Four plungers, on a 58 mm circle and 90° apart, press from below on this ring with 40 to 102 N each; their tips are steel, 5 mm thick, and crowned to a radius of 8 mm. A fitter turns the ring with a hook spanner, and it must then stay put under vibration, in steps of 45° or finer. It turns and lifts with a threaded neck that has an octagon, 46 mm across flats and 3 mm high, its corners turned down to 49 mm across, under a round head 52 mm across and 2 mm thick; the head should end flush. The thread's pitch is 1.5 mm. Below lies a fixed boss of 69 mm diameter. The ring is exposed to damp air, and 3,000 are made each year.

The plungers' tips touch at points and slide whenever the ring turns, so it must be hard. I cut it by laser from 5 mm plate of C45, then harden, temper and zinc plate it.

Twelve round dimples, 0.25 mm deep, lie on the plungers' circle. Twelve divides by four, so all four tips click in together, every 30°. One step lifts the ring by 1.5 / 12 = 0.125 mm. The dimples' radius is 10 mm, a little more than the tips' 8 mm, so the tips settle at the bottom, and the dimple's wall rises at only 13° where they ride out.

The octagonal hole is 46.3 mm across flats with rounded corners. A recess of 52.3 mm, 2 mm deep, sinks the neck's head flush and leaves 3 mm of ring under it. The rim is 70 mm across, with four notches 8 mm wide for the spanner.

CAD program (OpenSCAD, mm):

```openscad
// Torque ring.

$fn = 96;

inner_r = 29;
neck_d = 52;
neck_head = 2;
drive_af = 46;
drive_round = 2;
ring_play = 0.3;
ring_d = 70;
ring_t = 5;
ring_set = 41;
notches = 4;
notch_w = 8;
notch_r = 30.5;
notch_round = 1;
// shallow round detents under the ring
dimples = 12;
dimple_ball = 20;
detent = 0.25;

ring_fn = 192;
eps = 0.01;

module ring() {
    linear_extrude(ring_t)
        // round the outer and inner corners of the notches
        offset(r = -notch_round)
            offset(r = 2 * notch_round)
                offset(delta = -notch_round)
                    difference() {
                        circle(d = ring_d, $fn = ring_fn);
                        for (i = [0 : notches - 1])
                            rotate(i * 360 / notches)
                                translate([notch_r + notch_w / 2, 0])
                                    square(notch_w, center = true);
                    }
}

module drive() {
    translate([0, 0, -eps])
        linear_extrude(ring_t + 2 * eps)
            offset(r = drive_round)
                offset(delta = -drive_round)
                    intersection() {
                        square(drive_af + ring_play, center = true);
                        rotate(45)
                            square(drive_af + ring_play, center = true);
                    }
}

module neck() {
    translate([0, 0, ring_t - neck_head])
        cylinder(d = neck_d + ring_play, h = neck_head + eps, $fn = ring_fn);
}

// top cap of a ball, centred on the ball
module ball_cap(r, from = 75) {
    rotate_extrude($fn = 48)
        polygon(concat(
            [[0, r * sin(from)]],
            [for (a = [from : 2.5 : 90]) [r * cos(a), r * sin(a)]]
        ));
}

module balls() {
    for (i = [0 : dimples - 1])
        rotate(-ring_set + i * 360 / dimples)
            translate([inner_r, 0, detent - dimple_ball / 2])
                ball_cap(dimple_ball / 2);
}

difference() {
    ring();
    drive();
    neck();
    balls();
}
```
